A toy robot has a stop key in the middle of its chest, and this is the piece that the child presses. Behind it, on a circuit board, sits a small switch; take the top of its 3.5 mm plunger as zero and measure forward. The switch needs 0.3 mm of travel. In front is a fixed ring with a bore of 11.3 mm, whose flat rear face is at 5 mm and whose bore ends at 12.75 mm in front. The key must not fall out forwards, must never hold the switch down by itself, and must still stand above the bore's edge when pressed. A lamp on the board shows through it to tell of charging and a flat battery. Indoor use, 60,000 a year.

The lamp has to shine through, so the key is moulded in tinted polycarbonate as a thin cap: 1.5 mm at the face and about 1.2 mm round the side.

The cap is 11 mm across, which leaves 0.15 mm all round in the ring. A flange 13.4 mm wide behind the ring keeps it in. The flange's front is at 4.5 mm, so the key can move 0.5 mm forward before it meets the ring, and tolerances can't preload the switch.

A central stem, 3 mm at its tip, reaches back from the face to the plunger. The face stands at 13.6 mm, 0.85 mm above the edge of the bore, and still 0.55 mm above it when the switch has closed. The stem is drafted so that it leaves the mould.

CAD program (OpenSCAD, mm):

```openscad
// Button. A cap with a flange behind the bezel (the fixed ring), and a stem that reaches the tact switch.
//
// Z points forward; the top of the switch's plunger, the brief's zero, is at Z = 29.

$fn = 96;

THIN = 1.5;
PIN_DRAFT = 0.8;
CHEST_DEPTH = 41;
BEZEL_END = 34;
BUTTON_D = 11;
BUTTON_PLAY = 0.5;
BOARD_Z = 24;
TACT_TOP = 5;

r = BUTTON_D / 2;
top = CHEST_DEPTH + 1.6;
flange = BEZEL_END - BUTTON_PLAY;
edge_r = 1;
lean = atan(0.1 / (top - flange));  // the cap's side leans inward

// A drafted pin, d across at its tip, which is below its root.
module post(d, root, tip, draft = PIN_DRAFT) {
    h = root - tip;
    translate([0, 0, tip])
        cylinder(h = h, r1 = d / 2, r2 = d / 2 + h * tan(draft));
}

// The cap and its flange, with a rounded front edge.
module cap() {
    turn = 90 - lean;
    centre = [r - 0.1 - edge_r * tan(turn / 2), top - edge_r];
    steps = $fn / 4;
    rotate_extrude()
        polygon(concat(
            [
                [0, top],
                [0, top - THIN],
                [r - 1.35, top - THIN],
                [r - 1.2, flange - 1.2],
                [r + 1.2, flange - 1.2],
                [r + 1.2, flange],
                [r, flange]
            ],
            [for (i = [0 : steps])
                let (a = lean + turn * i / steps)
                centre + edge_r * [cos(a), sin(a)]]
        ));
}

union() {
    cap();
    post(3, top - 1, BOARD_Z + TACT_TOP);
}
```
